Serving tray, lower of two on a robot: design its floor. The origin is the middle of the underside, y to the rear.

- The glued wooden rim is rebated from below to 492 × 260 mm with 16 mm corners, as deep as the floor is thick. The rim's opening is 468 × 250 mm.
- The tray rests at both ends on 2 mm steel ledges. Wood screws, 3.5 × 19 mm, come up through ledge and floor into the rim at x ±241.5, y ±70.
- Two sensor brackets hang underneath on M3 screws with nuts, at x ±95 and ±125, y −106.
- It carries 5 kg of food, gets wet, and is wiped many times a day.
- 200 a year.

Plywood keeps its size in both directions when it gets damp, where a solid board this wide would swell and split the rim. It is routed to shape and lacquered.

I choose 6 mm. Even if only the end ledges held it, with 483 mm between the screws, 50 N in the middle would give 6,040/1,560 = 3.9 MPa; the glued rim stiffens it further. This thickness also leaves 19 − 2 − 6 = 11 mm of each wood screw in the rim.

The outline is 0.15 mm smaller all round than the rebate, which leaves room for glue, and the corners match. The floor then ties the rim's four sides together from below.

All eight holes are 3.8 mm: free for the 3.5 mm screws, and loose enough on M3 to line up the brackets. One drill does them all.

The part in CadQuery (millimetres):

```python
"""Lower floor."""

import cadquery as cq

TRAY_W = 500
TRAY_D = 270
TRAY_R = 20
TRAY_SIDE = 10
TRAY_FLOOR = 6
TRAY_LIP = 4
FLOOR_PLAY = 0.15
FLOOR_HOLE = 3.8
LOWER_SCREWS = [(x, y) for x in (-241.5, 241.5) for y in (-70, 70)]
TRAY_SONARS = (-110, 110)
TRAY_SONAR_Y = -122
HANGER_SCREWS = [(-15, 16), (15, 16)]

HANGER_SPOTS = [(x0 + x, TRAY_SONAR_Y + y) for x0 in TRAY_SONARS for x, y in HANGER_SCREWS]
screws = LOWER_SCREWS + HANGER_SPOTS

result = (
    cq.Workplane("XY")
    .box(
        TRAY_W - 2 * TRAY_LIP - 2 * FLOOR_PLAY,
        TRAY_D - TRAY_SIDE - 2 * FLOOR_PLAY,
        TRAY_FLOOR,
        centered=(True, True, False),
    )
    .edges("|Z")
    .fillet(TRAY_R - TRAY_LIP - FLOOR_PLAY)
    .faces(">Z")
    .workplane(origin=(0, 0, 0))
    .pushPoints(screws)
    .hole(FLOOR_HOLE)
)
```
